This is the still part of an optical encoder that rides on the tail of a servo motor's shaft. Its datum is the flat rear face, on which a detector board is set with its chip 0.3 mm from a turning glass disc. Two bearings, 24 mm outside and 5 mm wide, are bonded in with a 2 mm spring washer between them and a 15 N preload; the first starts at the datum. A spring plate in front holds the part from turning, with M3 screws 22 mm to each side of the axis, 5.7 mm ahead of the datum. A shoulder of the shaft ends 14.5 mm ahead. On the rear face go a 58 mm housing ring, with three M2.5 screws on a 50 mm circle at 90°, 210° and 330°, and the board, with two M2 screws at a 24 mm radius, 38° either side of straight down. Solder joints stand 0.5 mm through the board near the bottom. The motor is warm; 20,000 are made a year.

With a gap of 0.3 mm between chip and disc, the rear face must be square to the bearings. Face and bearing seat are therefore turned in one chucking. Apart from two pads in front and the threads, the rest stays as cast in A380, which suits the quantity.

The seat is 24.025 mm, which leaves 0.025 mm on diameter for the bond. A lip at its front end stops the first bearing put in, 12 mm from the datum. The hub round the bearings has a 3 mm wall and ends 13.5 mm ahead, so 1 mm stays free to the shaft's shoulder.

The plate is 58 mm across, to match the housing ring, and 4.5 mm thick. Two pads rise 1.2 mm from it to the spring plate, which can then flex without touching the casting. All seven threads go right through, so chips fall out and the taps can't bottom. A recess 1.2 mm deep keeps the board's solder joints off the metal.

The part in build123d (millimetres):

```python
"""Encoder base. It lies about Z, the shaft's axis, with +Z ahead and +Y up; the datum, its rear face, is at z = -137.5."""

from math import cos, radians, sin
from build123d import *

stock = 0.6
encoder_r, tether_z, tether_t = 29, -131.5, 0.3
tether_inner_r = 22
base_front, base_rear, base_hub_z = -133, -137.5, -124
small_od = 24
small_w = 5
bond_gap, small_gap = 0.025, 2  # a wave washer parts the outer rings while the bond cures; a shoulder and a snap ring on the turning sleeve inside hold the inner rings
small_pitch = small_w + small_gap
track_r = 17.5
board_screw_r, detector_screw_r, detector_screw_angle = 25, 24, 38  # the detector's screws stand clear of the disc


def polar(r, angle):
    return r * cos(radians(angle)), r * sin(radians(angle))


tether_inner_places = [(tether_inner_r, 0), (-tether_inner_r, 0)]
board_places = [polar(board_screw_r, 90 + 120 * k) for k in range(3)]
detector_places = [polar(detector_screw_r, side * detector_screw_angle - 90) for side in (1, -1)]


def section(points):
    """A half section through the axis, from corners (r, z) or (r, z, fillet)."""
    with BuildSketch(Plane.XZ) as half:
        Polygon(*(p[:2] for p in points), align=None)
        for r, z, radius in (p for p in points if len(p) == 3):
            fillet(half.vertices().sort_by_distance((r, z, 0))[0], radius)
    return half.sketch


def turned_off(contour, side):
    """What the lathe takes off a contour, on its front (+1) or rear (-1) side."""
    air = side * max(side * z for _, z in contour) + side * 2
    return section([*contour, (contour[-1][0], air), (contour[0][0], air)])


def circles(z, places, d):
    with BuildSketch(Plane.XY.offset(z)) as pattern:
        with Locations(*places):
            Circle(d / 2)
    return pattern.sketch


small_r = (small_od + bond_gap) / 2
base_pad_z = tether_z - tether_t
base_face = [(small_r - 2, base_rear), (encoder_r + 1, base_rear)]
base_pads = [(tether_inner_r - 5, base_pad_z), (tether_inner_r + 5, base_pad_z)]
base_seat_z = base_rear + small_pitch + small_w
base_bore = [(small_r + 0.3, base_rear), (small_r, base_rear + 0.3), (small_r, base_seat_z), (small_r - 2.5, base_seat_z)]


def base_casting():
    back = base_rear - stock
    with BuildPart() as casting:
        revolve(section([(small_r - 0.3, back), (encoder_r, back), (encoder_r - 0.2, base_front, 0.5), (small_r + 3.3, base_front, 1),
                         (small_r + 3, base_hub_z, 0.5), (small_r - 1.7, base_hub_z), (small_r - 1.4, base_seat_z - stock), (small_r - 0.9, base_seat_z - stock)]), Axis.Z)
        extrude(circles(base_front, tether_inner_places, 7.5), base_pad_z + stock - base_front, taper=5)
        # Recess under the detector board's solder joints
        with BuildSketch(Plane.XY.offset(back)):
            with Locations((0, -track_r - 3)):
                RectangleRounded(14, 13, 2)
        extrude(amount=stock + 1.2, taper=8, mode=Mode.SUBTRACT)
    return casting.part


with BuildPart() as base:
    add(base_casting())
    for cut in (turned_off(base_face, -1), turned_off(base_bore, -1), turned_off(base_pads, 1)):
        revolve(cut, Axis.Z, mode=Mode.SUBTRACT)
    for places, size in ((tether_inner_places, 3), (board_places, 2.5), (detector_places, 2)):
        extrude(circles(base_rear, places, size), base_pad_z - base_rear, mode=Mode.SUBTRACT)

result = base.part
```
